A servo motor hangs shaft-down over a gear room and needs a pinion on its shaft. Measured down from the motor's flange face, the 35 mm shaft has its shoulder at 34 and its end at 79, with an M12 thread in the end and a 10 × 8 × 36 key. The gear to be driven has 102 straight teeth of module 2.5, 20° pressure angle, lies between 47 and 77, and its axis is 160 mm from the shaft's. Motor and pinion go in together through a 76 mm bore. Peak torque is 102 N m, reversing, at up to 2,940 rpm in grease. Tooth flanks cannot be ground in this shop. 300 are wanted each year.

The centre distance fixes 26 teeth: 2.5 × (26 + 102) / 2 = 160. The tips are then 70 across and pass the 76 bore with 3 mm a side.

The teeth are 35 wide, from 45 to 80 below the flange face, so they overlap the mating gear at both ends and its full 30 mm always works. A plain hub, 52 across and 11 long, fills the space up to the shaft's shoulder. In all the pinion is 46 long on 45 of shaft; it stands 1 mm past the end, so a washer and the M12 screw clamp the pinion and not the shaft.

Tooth force is 102 N m / 32.5 mm = 3.1 kN, about 120 MPa at the root over 30 mm. Between keyway and tooth root about 8 mm of steel remain. Finish-hobbed 16MnCr5, nitrided, gives hard flanks without a quench that would call for grinding.

The part in CadQuery (millimetres):

```python
"""Waist pinion. z = 0 is its toothed end, 80 below the motor's flange face, and z points up to the motor."""

import math
import cadquery as cq

LEAD = 0.8  # lead-in chamfer
WAIST_SPUR = (2.5, 26, 102)
BACKLASH = 0.04
KEYS = {14: (5, 5, 3), 19: (6, 6, 3.5), 35: (10, 8, 5), 70: (10, 8, 5), 90: (12, 8, 5)}  # DIN 6885 by shaft: width, height, seat depth


def polar(radius, angle, about=(0, 0)):
    return about[0] + radius * math.cos(math.radians(angle)), about[1] + radius * math.sin(math.radians(angle))


def broken(profile):
    """A profile of (r, z) or (r, z, chamfer) with its chamfers drawn out."""
    points = []
    for before, corner, after in zip(profile[-1:] + profile[:-1], profile, profile[1:] + profile[:1]):
        here = cq.Vector(*corner[:2])
        ends = [here + (cq.Vector(*p[:2]) - here).normalized() * corner[2] for p in (before, after)] if corner[2:] else [here]
        points += [(p.x, p.y) for p in ends]
    return points


def turned(profile):
    """A chamfered profile revolved about z."""
    return cq.Workplane("XZ").polyline(broken(profile)).close().revolve(360, (0, 0), (0, 1))


def block(xs, ys, zs):
    """A box between limits."""
    return (
        cq.Workplane("XY")
        .box(xs[1] - xs[0], ys[1] - ys[0], zs[1] - zs[0], centered=False)
        .translate((xs[0], ys[0], zs[0]))
    )


def keyway_top(shaft):
    return shaft / 2 + KEYS[shaft][1] - KEYS[shaft][2] + 0.3


def keyway(shaft, z0, z1):
    return block((0, keyway_top(shaft)), (-KEYS[shaft][0] / 2, KEYS[shaft][0] / 2), (z0, z1))


class Spur:
    """Teeth from z = 0 to width, a hub above them up to length; a tooth and the keyway lie on +x"""

    def __init__(self, module, teeth, width, bore, length, hub=0):
        self.module = module
        self.teeth = teeth
        self.width = width
        self.bore = bore
        self.length = length
        self.hub = hub

    def blank(self):
        tip, r = self.module * (self.teeth + 2) / 2, self.bore / 2
        hub = [(self.hub / 2, self.width), (self.hub / 2, self.length, 0.5)] if self.hub else []
        return [(r, 0, LEAD), (tip, 0, 1), (tip, self.width, 1), *hub, (r, self.length, LEAD)]


WAIST_PINION = Spur(*WAIST_SPUR[:2], 35, 35, 46, 52)
gear = WAIST_PINION

pitch_r, pressure = gear.module * gear.teeth / 2, math.radians(20)
base, root, tip = pitch_r * math.cos(pressure), pitch_r - 1.25 * gear.module, pitch_r + gear.module + 0.3


def half_tooth(r):
    lean = math.acos(min(base / r, 1))
    return math.degrees((math.pi * gear.module / 2 - BACKLASH) / (2 * pitch_r) + math.tan(pressure) - pressure - math.tan(lean) + lean)


foot = max(base, root)
radii = [foot + (tip - foot) * t for t in (0, 0.1, 0.3, 0.6, 1)]
step = 360 / gear.teeth

outline = cq.Workplane("XY").moveTo(*polar(root, -half_tooth(foot)))
for k in range(gear.teeth):
    mid = 360 * k / gear.teeth
    rising, falling = [[polar(r, mid + side * half_tooth(r)) for r in radii] for side in (-1, 1)]
    falling.reverse()
    outline = (
        outline.lineTo(*rising[0])
        .spline(rising[1:], includeCurrent=True)
        .lineTo(*falling[0])
        .spline(falling[1:], includeCurrent=True)
        .lineTo(*polar(root, mid + half_tooth(foot)))
        .threePointArc(polar(root, mid + step / 2), polar(root, mid + step - half_tooth(foot)))
    )

wheel = (
    outline.close()
    .extrude(gear.length)
    .intersect(turned(gear.blank()))
    .cut(keyway(gear.bore, -1, gear.length + 1))
)

result = wheel
```
